- One of two side plates that hang a crane-like arm on its elbow pin and take the thrust of the cylinder that lifts it. 120 a year.
- Datum: elbow pin axis, x out along the arm, z up, arm level.
- Arm: hollow section 100 wide and 120 high, axis at z 185, starting at x 40. The plates lie on its flanks, 100 apart.
- A hose slot in one flank runs from x 310 to 460, 25 above and below the arm's axis; its rubber edge covers 7 mm more.
- Elbow pin: 35 mm; its retaining plate has two M8 screws at x ±22, z 28.
- Cylinder pin: 25 mm at x 155, z 15; a locking screw M8 sits 25.5 from it toward the elbow.
- Cylinder thrust: 31.4 kN on the pair, roughly upward.

Each plate takes half the thrust, 15.7 kN, and turns it into lift through the 155 mm between the pins. Both pins and the arm lie in one plane, so a flat plate of 10 mm S355 does the work without a fold.

The outline wraps the points that matter: 50 mm radius round the elbow pin, 34 mm round the cylinder's, and three 12 mm corners on the arm's flank. Across the elbow eye 65 mm of metal remains, at about 24 MPa. The cylinder pin presses on its bore with 63 MPa.

On the arm the plate laps some 70 mm up the flank, so its weld lies along the side wall and not on the thin underside. The front corner stays low and keeps about 20 mm from the hose slot, so it also clears the rubber edge.

The plates are laser cut. Their eyes are bored and reamed in line after welding, so that both pins slide through.

CAD program (build123d, mm):

```python
"""Gusset, drawn flat: y is the brief's z, the thickness runs along z, and the elbow pin's axis lies at x 110, y 1860, not at the origin."""

import math
from build123d import *

PLATE = 10
ELBOW = (110, 1860)
WRIST = (1645, 2045)
SLEEVE_ROOT = 150
PIN = 35
KEEPER_SCREWS = [(x, 28) for x in (-22, 22)]
SLOT_IN_X = 495
ELBOW_RAM = dict(bore=50, rod=30, wall=5, stroke=205, closed=595, gland=465, pin=25, eye=30, valve=190, side=-1, base=(222, 1165), tip=(265, 1875), hose=True)
PIN_LOCK = 13


def hull(*circles):
    """The outline round circles (x, y, r) that are given anticlockwise."""
    ring = list(zip(circles, circles[1:] + circles[:1]))
    turns = [math.atan2(b[1] - a[1], b[0] - a[0]) - math.acos((a[2] - b[2]) / math.dist(a[:2], b[:2])) for a, b in ring]
    on = lambda c, t: (c[0] + c[2] * math.cos(t), c[1] + c[2] * math.sin(t))
    with BuildSketch() as shape:
        with BuildLine():
            for (a, b), t, u in zip(ring, turns, turns[1:] + turns[:1]):
                Line(on(a, t), on(b, t))
                if b[2]:
                    ThreePointArc(on(b, t), on(b, t + (u - t) % math.tau / 2), on(b, u))
        make_face()
    return shape.sketch


def holes(points, diameter):
    with Locations(*points):
        Circle(diameter / 2, mode=Mode.SUBTRACT)


def pin_eye(centre):
    """The bore of a boom pin and the tapped holes of its keeper."""
    holes([centre], PIN)
    holes([(centre[0] + x, centre[1] + z) for x, z in KEEPER_SCREWS], 8)


def lock_reach(ram):
    return ram["pin"] / 2 + PIN_LOCK


with BuildPart() as gusset:
    with BuildSketch():
        add(hull((*ELBOW, 50), (*ELBOW_RAM["tip"], 34), (SLOT_IN_X - 80, WRIST[1] - 50, 12), (SLOT_IN_X - 140, WRIST[1] - 2, 12),
                 (SLEEVE_ROOT + 22, WRIST[1] - 2, 12)))
        pin_eye(ELBOW)
        holes([ELBOW_RAM["tip"]], ELBOW_RAM["pin"])
        holes([(ELBOW_RAM["tip"][0] - lock_reach(ELBOW_RAM), ELBOW_RAM["tip"][1])], 8)
    extrude(amount=PLATE)

result = gusset.part
```
